- Four a year, two to each camera crane: the beam that carries one side of the crane's cabinet out to two rail bearings.
- Datum: the beam's middle, y across the track. Bearings sit at y = ±400, each with four M8 threads, 45 mm apart along the track and 57 across. A welded deck, 16 mm thick there, lies between beam and bearing.
- Two cabinet posts, angles of 125 × 125 × 8, are welded on top. Their corners are at y = ±275, 30 mm outboard of the bearings' line.
- In a buffer stop a bearing pushes up with 20 kN or pulls down with 15.5 kN.
- The bearings must be reset on the track, from above.
- The ends take screwed covers. The carriage passes a 1 m door.

The posts stand 125 mm inboard of the bearings, so 20 kN bends the beam with 2.5 kN m. Box section of 150 × 130 × 10 mm in 6061 has a modulus of 200 cm³ and sees 12.5 MPa. It is that large for stiffness and for the posts: 150 mm of width puts 105 mm of each crosswise leg on the beam.

The bearing screws pass 9 mm holes in the floor, and their heads bear inside on the floor's 10 mm. Above each, a 15 mm hole in the roof lets the 13 mm head and its key through, so a bearing can be loosened with the cabinet in place.

The beam is sawn to 890 mm, inside the door's width. Its walls are thick enough to be tapped M5 and M4 in their ends for the covers.

CAD program (OpenSCAD, mm):

```openscad
// Outrigger. Carries the cabinet's posts out to two ball blocks, whose screws pass its floor.

$fn = 96;
eps = 0.01;

PITCH = [[4, 0.7], [5, 0.8]];
CLEAR_M8 = 9;
GAUGE = 800;
BLOCK_HOLES = [45, 57];
ACCESS_D = 15;                                 // a key reaches each block's screws through the outrigger's top
DECK_Y = 445;
OUTRIGGER_W = 150;
OUTRIGGER_H = 130;
OUTRIGGER_WALL = 10;
CAP_H = 146;

function cap_holes(rows) = [
    for (s = [-1, 1], z = rows)
        [s * (OUTRIGGER_W - OUTRIGGER_WALL) / 2, (OUTRIGGER_H - CAP_H) / 2 + z]
];
CAP_HOLES = cap_holes([0]);
CAP_CORNER_HOLES = cap_holes([-50, 50]);

function corners(size, about = [0, 0]) = [
    for (x = [-1, 1], y = [-1, 1])
        about + [x * size.x / 2, y * size.y / 2]
];

// Holes down from z = 0.
module drill(d, places, depth) {
    for (p = places)
        translate([p.x, p.y, -depth])
            cylinder(d = d, h = depth + eps);
}

// Blind threads, drilled three pitches deeper.
module tap(size, places, depth) {
    pitch = lookup(size, PITCH);
    drill(size, places, depth);
    drill(size - pitch, places, depth + 3 * pitch);
}

module box_section(w, h, wall) {
    difference() {
        offset(r = 2) square([w - 4, h - 4], center = true);
        square([w - 2 * wall, h - 2 * wall], center = true);
    }
}

screws = [for (s = [-1, 1]) each corners(BLOCK_HOLES, [0, s * GAUGE / 2])];

difference() {
    rotate([90, 0, 0])
        linear_extrude(height = 2 * DECK_Y, center = true)
            box_section(OUTRIGGER_W, OUTRIGGER_H, OUTRIGGER_WALL);

    for (a = [0, 180])
        rotate([90, 0, a])
            translate([0, 0, DECK_Y]) {
                tap(5, CAP_HOLES, 12);
                tap(4, CAP_CORNER_HOLES, 10);
            }

    translate([0, 0, -OUTRIGGER_H / 2 + OUTRIGGER_WALL])
        drill(CLEAR_M8, screws, OUTRIGGER_WALL + 1);
    translate([0, 0, OUTRIGGER_H / 2])
        drill(ACCESS_D, screws, OUTRIGGER_WALL + 1);
}
```
